On our spraying drone each skid is a straight ground tube with a bent leg at either end. I need the joint between them.

Both tubes are aluminium, 20 mm outside, on one axis, and their ends meet with a gap of 0.5 mm. Measure from that gap. On the leg's side a foam sleeve begins 23 mm away. The axis lies 19 mm above the ground while the foam is unloaded, so nothing may hang lower than that.

The joint keeps both tubes in line and stops them from turning or pulling apart when the 50 kg machine lands. A mechanic must be able to open it with hand tools to change a bent leg, without drilling the tubes. It lives in mud, stubble and fertiliser. Four go on each machine, 8,000 a year.

A split sleeve grips undrilled tubes and opens again, so I clamp both ends in one moulding of glass-filled nylon. It doesn't corrode and doesn't mark the tubes.

It is 44 mm long, so each tube has nearly 22 mm of grip and the foam stays 1 mm clear. The wall is 2.6 mm. A slit 1.5 mm wide runs the whole length along one side. Two M3 screws close it, one over each tube, 13 mm from the middle. At each screw a band makes the wall 1.6 mm thicker, because the clamping force goes round there. The bosses are 8.4 mm across and reach 8 mm to each side of the slit, with flat seats for screw head and nut.

The screws sit 14 mm from the axis, so with the slit facing down the bosses reach 18.2 mm. They clear hard ground by only 0.8 mm and will touch once the foam gives. I accept that scuffing.

CAD program (build123d, mm):

```python
"""Skid coupler. The origin is on the tubes' axis, at the gap; x runs along the tubes, and y points down to the ground, where the slit is."""

import math
from build123d import *

LEG_D = 20
COUPLER_L = 44
COUPLER_BAND = 13
COUPLER_EAR = 14
SLIT = 1.5
SIDES = (1, -1)


def tan(angle):
    return math.tan(math.radians(angle))


def outline(points, plane=Plane.XY, radius=0):
    """A polygon with rounded corners; a point's third number is a radius of its own."""
    area = sum(a[0] * b[1] - a[1] * b[0] for a, b in zip(points, [*points[1:], points[0]]))
    with BuildSketch(plane) as sketch:
        Polygon(*[p[:2] for p in (points if area > 0 else points[::-1])], align=None)
        for x, y, *own in points:
            if own or radius:
                fillet(sketch.vertices().sort_by_distance((x, y))[0], own[0] if own else radius)
    return sketch.sketch


def oblong(x0, x1, y0, y1, plane=Plane.XY, radius=0):
    return outline([(x0, y0), (x1, y0), (x1, y1), (x0, y1)], plane, radius)


def discs(d, places=((0, 0),), plane=Plane.XY):
    with BuildSketch(plane) as sketch:
        with Locations(*places):
            Circle(d / 2)
    return sketch.sketch


def turned_x(points):
    """A solid of revolution about x, from its (radius, x) section."""
    with BuildPart() as part:
        revolve(outline([(x, r) for r, x in points]), Axis.X)
    return part.part


def rod(d, start, way, length):
    return Solid.make_cylinder(d / 2, length, Plane(start, z_dir=way))


def post(d, at, z0, z1, draft=1.0):
    """A round boss or core pin along z, d across at z0, that narrows toward z1."""
    return Solid.make_cone(d / 2, d / 2 - abs(z1 - z0) * tan(draft), abs(z1 - z0), Plane((*at, z0), z_dir=(0, 0, z1 - z0)))


def mirrored(x, y):
    return [(x, y), (-x, y)]


def coupler_room():
    """The bore and the slit."""
    with BuildPart() as part:
        add(rod(LEG_D, (-COUPLER_L, 0, 0), (1, 0, 0), 2 * COUPLER_L))
        extrude(oblong(-COUPLER_L, COUPLER_L, 0, 24), SLIT / 2, both=True)
    return part.part


COUPLER_SCREWS, COUPLER_BOSS = mirrored(COUPLER_BAND, COUPLER_EAR), 8

r, end = LEG_D / 2 + 2.6, COUPLER_L / 2
half = [(0, -end), (r, -end), (r, -COUPLER_BAND - 6), (r + 1.6, -COUPLER_BAND - 5), (r + 1.6, -COUPLER_BAND + 5), (r, -COUPLER_BAND + 6)]
with BuildPart() as part:
    add(turned_x([*half, *[(a, -x) for a, x in reversed(half)]]))
    for at in COUPLER_SCREWS:
        for way in SIDES:
            add(post(8.4, at, 0, way * COUPLER_BOSS))
            add(post(7.4, at, way * 16, way * COUPLER_BOSS), mode=Mode.SUBTRACT)
    extrude(discs(3.4, COUPLER_SCREWS), 16, both=True, mode=Mode.SUBTRACT)
    add(coupler_room(), mode=Mode.SUBTRACT)

result = part.part
```
